Petrol tank for an unmanned aircraft, strapped to a floor under the wing. It must hold at least 44 litres and survive 2.5 g when full. Twenty are needed a year.

Positions in mm: x forward, y left, z up.

- Floor top at z 418.6; wing rails above, underside z 730.
- Frames at x -256 and 460. The rear one needs 90 mm of free space ahead of it for a valve and hose.
- Cable looms beyond y ±161.
- Posts of 20 diameter at x 110 and -140, y ±120.
- Side frames at x 122 to 134 and -164 to -152, from y ±108 outward.
- Filler: a 70 mm deck hole at x 380, y 0. The cap seats at z 908 and expands under the lip of a 50 mm mouth.
- Valve bush, 20 mm hole, in the rear wall at y 0, z 455.
- Drain bush, 20 mm hole, in the base at x 410, y 40. It must draw off water; on the ground the aircraft stands 2.4° nose down.
- The valve's pick-up hose ends on the base near x -40.
- Two 25 mm straps run lengthwise at y ±70.

Posts and frames stand inside the space the fuel needs, so the tank has to wrap round them. A welded metal tank would have a seam at each step. Rotational moulding gives one seamless hollow piece, and its simple tool suits 20 a year. HDPE resists petrol and takes knocks.

The body is 610 x 316 x 300 mm with 4 mm walls, and holds about 50 litres. Four notches, 56 mm deep, clear the posts by 8 mm and the side frames by nearly 4 mm. Corners have 20 mm radii in plan and 15 mm at top and bottom, so the powder can flow and build an even wall.

Filled to the foot of the neck, at 2.5 g the base sees 740 x 9.81 x 2.5 x 0.3 = 5.4 kPa. Two grooves, 4 mm deep, run up both sides and over the top, and stiffen these flat walls. They run out at the bottom edges of the sides and leave the base flat; the floor supports it there. Grooves right round the body would raise two ridges inside the base, 4 mm high. On the ground each ridge would hold back over 40 ml of water from the drain, and the rear pool would lie at the pick-up, where it can stop the engine.

The 64 mm neck is moulded closed. Drilling its top to 50 mm leaves the lip for the cap. The two bush holes are drilled as well.

The part in CadQuery (millimetres):

```python
"""Fuel tank. Its origin is the middle of its base, at x 145, y 0, z 418.6 in the brief's positions."""

import math

import cadquery as cq

X, Z = cq.Vector(1, 0, 0), cq.Vector(0, 0, 1)
GLUE = 0.1
THIN_PLY = 4
BELLY_Z = 400
SHELL = 2.5
KEEL_H = 12
KEEL_Z = BELLY_Z + SHELL + GLUE
FLOOR_Z = KEEL_Z + KEEL_H + THIN_PLY  # its top
FLOOR_L = 610
FLOOR_W = 316
TANK_FLOOR_X = 145
TANK_H, TANK_R, TANK_WALL, NECK_X, NECK_D, NECK_TOP, TANK_OUTLET_Z = 300, 15, 4, 380, 64, 908, 455
TANK_CORNER, TANK_NOTCH, TANK_NOTCH_X = 20, 56, (-140, 118)  # seen from above; the notches take the posts and side frames
TANK_RIB_X, TANK_RIB = (-150, 130), (30, 14, 4)  # grooves that keep its walls flat: half widths at rim and floor, depth
TANK_BUSH = (20, 2)
DRAIN_AT = (410, 40)


def both(values):
    return sorted({way * v for v in values for way in (1, -1)})


def drilled(holes):
    """Cutters for holes given as place, direction, diameter and depth."""
    cutters = []
    for at, way, d, depth in holes:
        mouth = cq.Workplane(cq.Plane(origin=at, normal=way))
        cutters.append(mouth.workplane(offset=-4).circle(d / 2).extrude(depth + 4))
    return cutters


def tank_plan(inset):
    """The outline of the tank seen from above, about its middle."""
    plan = (
        cq.Sketch()
        .rect(FLOOR_L, FLOOR_W)
        .push([(x - TANK_FLOOR_X, y) for x in TANK_NOTCH_X for y in both([FLOOR_W / 2])])
        .rect(TANK_NOTCH, 2 * TANK_NOTCH, mode="s")
        .reset()
        .vertices()
        .fillet(TANK_CORNER)
        .reset()
    )
    outline = plan.faces().val().outerWire()
    return outline.offset2D(-inset)[0] if inset else outline


def tank_body(inset):
    """The tank on z = 0, or the room inside it."""
    x, r, blend = NECK_X - TANK_FLOOR_X, NECK_D / 2 - inset, 8 + inset
    top, mouth = TANK_H - inset, NECK_TOP - FLOOR_Z - inset
    body = (
        cq.Workplane("XY")
        .newObject([tank_plan(inset)])
        .toPending()
        .extrude(TANK_H - 2 * inset)
        .faces("|Z")
        .edges()
        .fillet(TANK_R - inset)
        .translate((0, 0, inset))
    )

    rim, floor, depth = TANK_RIB
    for rib in TANK_RIB_X:
        body = body.cut(cq.Workplane("XY", origin=(rib, 0, TANK_H / 2)).box(2 * rim, FLOOR_W + 2, TANK_H + 2))
        sections = []
        for along, sunk in ((-rim, inset), (-floor, inset + depth), (floor, inset + depth), (rim, inset)):
            section = cq.Sketch().rect(FLOOR_W - 2 * sunk, TANK_H - inset - sunk).vertices().fillet(TANK_R - sunk).reset()
            # the base stays flat, for water to run to the drain
            sections.append(section.moved(cq.Location(cq.Vector(0, (TANK_H + inset - sunk) / 2, along))))
        body = body.union(cq.Workplane("YZ", origin=(rib, 0, 0)).placeSketch(*sections).loft(ruled=True))

    bend = blend * (1 - math.sqrt(0.5))
    neck = (
        cq.Workplane("XZ", origin=(x, 0, 0))
        .moveTo(r, top + blend)
        .lineTo(r, mouth)
        .lineTo(0, mouth)
        .lineTo(0, top)
        .lineTo(r + blend, top)
        .threePointArc((r + bend, top + bend), (r, top + blend))
        .close()
        .revolve(360, (0, 0, 0), (0, 1, 0))
    )
    return body.union(neck)


TANK_HOLES = [((NECK_X - TANK_FLOOR_X, 0, NECK_TOP - FLOOR_Z), -Z, 50, 8), ((-FLOOR_L / 2, 0, TANK_OUTLET_Z - FLOOR_Z), X, TANK_BUSH[0], 8),
              ((DRAIN_AT[0] - TANK_FLOOR_X, DRAIN_AT[1], 0), Z, TANK_BUSH[0], 8)]

tank = tank_body(0).cut(tank_body(TANK_WALL))
for cutter in drilled(TANK_HOLES):
    tank = tank.cut(cutter)

result = tank
```
